Each arm of a reclining chair has a rail that follows the backrest. This is the rail's backbone.

Datum: the rear pivot's axis, x forward along the rail.
- Lugs under the plate join it to the rear pivot at x 0 and to a front link at x 474.
- At x 35 an upright socket, 30 mm outside, passes through it on the centre line. An arm pad turns in this socket; its tip is 448 mm from the socket's axis.
- The pad's tip carries 300 N, pointing forward or swung out to the side.
- Upholstery covers the top: 468 x 80 mm with 25 mm corners, centred at x 208, with a 1 mm cover flush round the rim.

Two per chair, 1,200 a year.

The worst case is the pad pointing forward. Its tip load puts 300 N x 448 mm = 134 Nm into the plate at the socket, and the plate carries this forward to the link. A plate 78 mm wide and 6 mm thick has 468 mm³ and sees about 290 MPa. S235 would yield, so it is S355. Swung out by 60 degrees, the pad twists the plate with 116 Nm: about 130 MPa in shear, even if the plate took it alone.

A flat plate suits the rest. It gives the foam a base, and the lugs a face to be welded to anywhere along it. The outline is the upholstery's less 1 mm for the cover: 466 x 78 mm with 24 mm corners.

The only hole is 30.3 mm, for the socket. Because the socket passes through, it can be welded on both faces. The plate is laser cut, welded and powder coated.

CAD program (CadQuery, mm):

```python
"""Rail plate. The origin is the middle of its underside, 208 mm forward of the rear pivot's axis and 27 mm above it."""

import cadquery as cq

PLATE = 6
WELD_PLAY = 0.3
SKIN = 1
RAIL_X = 208
RAIL_PAD = (468, 80, 44, 25, 20)
SOCKET_X = 35
SOCKET = (30, 160)

RAIL_HOLE = [(SOCKET_X - RAIL_X, 0)]

result = (
    cq.Workplane("XY")
    .box(
        RAIL_PAD[0] - 2 * SKIN,
        RAIL_PAD[1] - 2 * SKIN,
        PLATE,
        centered=(True, True, False),
    )
    .edges("|Z")
    .fillet(RAIL_PAD[3] - SKIN)
    .faces(">Z")
    .workplane(origin=(0, 0, PLATE))
    .pushPoints(RAIL_HOLE)
    .hole(SOCKET[0] + WELD_PLAY)
)
```
